- Upper half of the clamp that fixes a drone's motor mount to its arm tube.
- Datum: the tube's axis, at the middle of its 55 mm long seat in the mount.
- Tube: 38.1 mm outside, thin wall, with a 3.3 mm hole on top at the datum.
- Mount below: flat flanges 60 mm wide, 0.5 mm under the axis, with four M3 threads, 36 mm apart along the tube and 51 mm across. Screw heads are 5.5 mm wide.
- Worst loads: 142 N of rotor lift, 85.5 mm from the datum along the tube; up to 6 N m of motor torque about the vertical; 12 N m of twist about the tube, when a crew pulls sideways on the nozzle below.
- The mount must neither turn nor creep on the tube.
- Outdoors, in spray.
- Annual need: 1200.

The lift tries to lever the tube out of its seat: 142 N x 85.5 mm = 12 N m. Over the 36 mm between screw rows that is about 340 N on one pair of M3 screws, which they hold easily. The twist needs grip: 4 kN from the four screws hold 2 x 0.15 x 4000 N x 19 mm = 23 N m.

The cap is half a ring, 2.4 mm thick, with a 4 mm flange on each side. Its flanges start 0.5 mm above the axis. With the mount's 0.5 mm below, a 1 mm gap stays open, so the screws pinch the tube rather than close on metal. A 3.3 mm hole in the crown takes a blind rivet into the tube, as a second hold.

The section is the same all along, so I extrude it in 6063, saw it at 55 mm and drill five holes. The 60 mm width keeps each screw head clear of both the ring and the flange's edge.

CAD program (OpenSCAD, mm):

```openscad
// Mount cap.

$fn = 192;

clear_3 = 3.4;  // clearance hole
tube_d = 38.1;
rivet_hole = 3.3;
mount_split = 0.5;
saddle_end = 113;
tube_end = 58;
saddle_half = 30;
saddle_screws = [36, 51];
mount_cap_wall = 2.4;
mount_cap_flange = 4;
edge_r = 0.8;


// A rod along z at each point.
module upright(points, d, z0 = -600, z1 = 600) {
    for (p = points)
        translate([p[0], p[1], z0])
            cylinder(d = d, h = z1 - z0);
}

function grid(across, along, x = 0, y = 0) =
    [for (i = [-1, 1], j = [-1, 1]) [x + i * across / 2, y + j * along / 2]];

module mount_cap_profile() {
    intersection() {
        difference() {
            union() {
                circle(d = tube_d + 2 * mount_cap_wall);
                square([2 * saddle_half, 2 * (mount_split + mount_cap_flange)], center = true);
            }
            circle(d = tube_d);
        }
        translate([-50, mount_split])
            square([100, 50]);
    }
}

module mount_cap_section() {
    // inner corners, then outer corners
    offset(r = -edge_r) offset(delta = edge_r)
        offset(r = edge_r) offset(delta = -edge_r)
            mount_cap_profile();
}

difference() {
    rotate([90, 0, 90])
        linear_extrude(height = saddle_end - tube_end, center = true)
            mount_cap_section();
    upright(grid(saddle_screws[0], saddle_screws[1]), clear_3);
    upright([[0, 0]], rivet_hole);
}
```
